- Quantity: 40 a year, one for each blow moulding machine.
- Job: the seat for the far row of clamp rails on a welded machine bed. The near row, 1200 mm away, has a datum edge; the far rails are set parallel to it during assembly.
- Below: a steel box beam 200 mm wide with a 10 mm wall. Its top wall has a 17.5 mm hole under each rail screw, where the taps run out. It runs from −2150 to +4450 mm along the machine, measured from the die's axis.
- Above: profile rails 63 mm wide. Two are 1650 mm long, with their middles at −1265 and +1265 mm; one is 1850 mm long, with its middle at +3415 mm.
- Rail screws: M16 x 55 every 150 mm, with their heads seated 31 mm above the rail's underside.
- Load: about 33 kN down on a front carriage and 9 kN up on a rear one.
- Both rows of rails must lie at one height.

Profile rails need a flat seat and deep threads, and the beam's 10 mm wall offers neither. This pad supplies both.

It is a bar of S235, 120 x 40 mm, sawn to 6600 mm and welded along the beam. After stress relief, 10 mm is milled off the top, which leaves 30 mm. The near pad is cut in the same set-up, so both rows of rails come to one height whatever the welding has done to the bed.

The finished thickness suits the screws. An M16 x 55 with its head 31 mm up reaches 24 mm into the pad, 1.5 times its diameter, and stops short of the beam.

There are 34 threads at 150 mm pitch: eleven under each short rail and twelve under the long one.

The top has no shoulder. A second datum edge would fight the first over any error in the 1200 mm gauge, so these rails are aligned from the near row and then tightened.

CAD program (build123d, mm):

```python
"""Plain rail pad. Without a datum edge: its rails are set parallel to the others.
The origin is the middle of its underside, at +1150 mm from the die's axis."""

from types import SimpleNamespace
from build123d import *

def grid(du, dv, nu=2, nv=2, at=(0, 0)):
    return [(at[0] + (i - (nu - 1) / 2) * du, at[1] + (j - (nv - 1) / 2) * dv) for i in range(nu) for j in range(nv)]


UP = (0, 0, 1)
RIGHT = (1, 0, 0)
FAR = (0, 1, 0)
BOTH = (-1, 1)
RAIL = SimpleNamespace(wide=63, high=53, waist=46, pitch=150, screw=16, head=26, seat=31, top=90, gap=15, flange=170, body=124, long=200, steel=144, holes=(110, 142), tap=16, deep=37.5)
BED_X = (-2150, 4450)
BED_MID = sum(BED_X) / 2
RAIL_PAD = (120, 30)
SHORT_RAIL, LONG_RAIL, RAIL_START, RAIL_END = 1650, 1850, 440, 4340
SHORT_RAILS_X, LONG_RAILS_X = [s * (RAIL_START + SHORT_RAIL / 2) for s in BOTH], [RAIL_END - LONG_RAIL / 2]  # under the platens; under the rear beam
CUT = Mode.SUBTRACT
CENTRE = ((0, 0),)


def across(axis, at):
    """The sketch plane square to an axis. Its coordinates are (y, z) for X, (x, z) for Y and (x, y) for Z."""
    return {"X": Plane.YZ.offset(at), "Y": Plane.XZ.offset(-at), "Z": Plane.XY.offset(at)}[axis]


def push(sketch, start, end, axis, mode):
    extrude(sketch, amount=end - start, dir={"X": RIGHT, "Y": FAR, "Z": UP}[axis], mode=mode)


def block(x, y, z, mode=Mode.ADD):
    """A box; each size is (from, to), or a width about 0."""
    spans = [sorted(s) if isinstance(s, tuple) else (-s / 2, s / 2) for s in (x, y, z)]
    with Locations(tuple((a + b) / 2 for a, b in spans)):
        Box(*(b - a for a, b in spans), mode=mode)


def rod(d, start, end, at=CENTRE, axis="Z", mode=Mode.ADD):
    with BuildSketch(across(axis, start)) as rounds:
        with Locations(*at):
            Circle(d / 2)
    push(rounds.sketch, start, end, axis, mode)


def bore(d, start, end, at=CENTRE, axis="Z"):
    rod(d, start, end, at, axis, CUT)


def flat(x, y, z, *holes, axis="Z"):
    """A rectangular plate with through holes along an axis, each group as (diameter, places)."""
    with BuildPart() as part:
        block(x, y, z)
        reach = (x, y, z)["XYZ".index(axis)]
        for d, places in holes:
            bore(d, *(reach if isinstance(reach, tuple) else (-reach / 2, reach / 2)), places, axis)
    return part.part


def rail_holes(size, length, at=(0, 0)):
    return grid(size.pitch, 0, length // size.pitch, 1, at)


def bed_rail_holes():
    return [hole for long, middles in ((SHORT_RAIL, SHORT_RAILS_X), (LONG_RAIL, LONG_RAILS_X)) for x in middles for hole in rail_holes(RAIL, long, (x - BED_MID, 0))]


result = flat(BED_X[1] - BED_X[0], RAIL_PAD[0], (0, RAIL_PAD[1]), (RAIL.screw, bed_rail_holes()))
```
